- The washable wiping cloth under a robot's rear. This is the cloth itself, without its binding.
- Datum: floor under the body's centre; x rearward, y sideways (mm).
- Holder above: front edge at x 20, half-width 54 to 58; from x 41 to 94, half-width 82; then it narrows to the rear.
- Two fastening tapes are sewn on top, 16 × 110, centred at x 52 and 92. With their counterparts they are 1.5 thick and end against the holder at z 4.5.
- A binding sewn round the edge adds 3.5 all round.
- The holder's hard edge should not lead at front or sides.
- Water drips on at (76, ±40). Force on the floor: 3 N dry, 6 N with a full tank.
- 100,000 a year.

Looped microfibre spreads water, picks up fine dirt and survives washing. It comes as sheet, so the blank is die-cut.

The tapes set the thickness: 4.5 − 1.5 leaves 3 mm between them and the floor. The outline follows the holder, but with the binding on it stands 3 mm outside at the front and sides, so a soft edge meets rugs and sills first. Without the binding the blank runs from x 20.5 to 123.5 and is 163 mm wide.

The front part is narrower, with a step on each side like the holder's. The rear tapers in with large curves. Rounded corners let the binding follow without folds. Both drip points lie well inside the cloth, so the water has fabric on every side to soak into. A row of stitches crosses at x 70, between the two tapes.

The part in CadQuery (millimetres):

```python
"""Mop pad."""

import cadquery as cq

PAD_T = 3
HEM_W = 3.5
PAD_SEAM_X = 70
PAD_OUTLINE = [(17, 57, 15), (38, 61, 4), (38, 85, 10), (96, 85, 12), (127, 35, 110)]


def pad_blank():
    corners = [(x, -y) for x, y, _ in PAD_OUTLINE] + [(x, y) for x, y, _ in reversed(PAD_OUTLINE)]
    outline = cq.Wire.makePolygon([cq.Vector(x, y, 0) for x, y in corners], close=True)
    for x, y, radius in PAD_OUTLINE:
        bends = [v for v in outline.Vertices() if (round(v.X, 3), round(abs(v.Y), 3)) == (x, y)]
        outline = outline.fillet2D(radius, bends)
    return cq.Workplane(obj=outline).toPending().offset2D(-HEM_W).extrude(PAD_T)


seam = (
    cq.Workplane("XY")
    .box(1.6, 180, 1.15, centered=(True, True, False))
    .translate((PAD_SEAM_X, 0, -1))
)

result = pad_blank().cut(seam)  # drawn in by a row of stitches
```
